- Shares out the positive supply of an 89 V drone to sixteen motor fuses.
- Datum: centre of its underside, which stands on a 40 mm insulator with an M10 thread.
- Fuses: flat tabs on the top face, one M6 screw each, on a 68 mm radius every 22.5°, the first 11.25° from X.
- Supply: two copper bars, 50 mm wide, on the top face. Each has two M8 screws, at X ±15, Y 24 and X ±15, Y −24.
- Current: 1,200 A in hover, 2,940 A at most for short bursts.
- A minus ring lies 19.5 mm below the datum, from 104 mm radius outward.
- Damp air; copper parts touch it.
- Every gram costs payload. 30 a year.

A disc gives every fuse a short, similar path from the middle. At 45 mm radius the current crosses 2π × 45 × 8 = 2,260 mm², so the full 2,940 A makes 1.3 A/mm². At that density aluminium will do: 6061 weighs 0.4 kg where copper would weigh 1.3 kg. Tin plating protects the joints with copper.

The disc is laser-cut from 8 mm plate, 154 mm across. That leaves 9 mm from each fuse screw's centre to the rim, and keeps the disc well inside the minus ring. The M6 holes are tapped straight into the plate.

The four M8 supply joints have 10.5 mm holes for steel clinch nuts, which stand a higher clamping force than threads in aluminium. The nuts clear the insulator by about 2 mm.

The model, in CadQuery:

```python
"""Plus bus."""

import math
import cadquery as cq

ARM_COUNT, FIRST_ARM = 8, 22.5
BUS_T = 8
FUSE_IN_R = 68
PLUS_R = 77
FUSE_ANGLES = [FIRST_ARM + 360 / ARM_COUNT * k + side * 90 / ARM_COUNT for side in (1, -1) for k in range(ARM_COUNT)]
BUS_NUT_HOLE = 10.5
FEED_SCREW = (15, 24)
CLEAR = {3: 3.4, 4: 4.5, 5: 5.5, 6: 6.6, 8: 8.4, 10: 10.5}
CORNERS = ((1, 1), (-1, 1), (-1, -1), (1, -1))


def sin(degrees):
    return math.sin(math.radians(degrees))


def cos(degrees):
    return math.cos(math.radians(degrees))


def polar(radius, angle, *z):
    return (radius * cos(angle), radius * sin(angle), *z)


def four(x, y, *z):
    return [(sx * x, sy * y, *z) for sx, sy in CORNERS]


FEED_STUDS = four(*FEED_SCREW)
PLUS_TAPS = {6: [polar(FUSE_IN_R, a) for a in FUSE_ANGLES]}
outer = PLUS_R
inner = CLEAR[10] / 2
holes = {**PLUS_TAPS, BUS_NUT_HOLE: FEED_STUDS}

ring = cq.Workplane("XY").circle(outer).circle(inner).extrude(BUS_T)
for d, places in holes.items():
    ring = ring.cut(cq.Workplane("XY").pushPoints(places).circle(d / 2).extrude(BUS_T))

result = ring
```
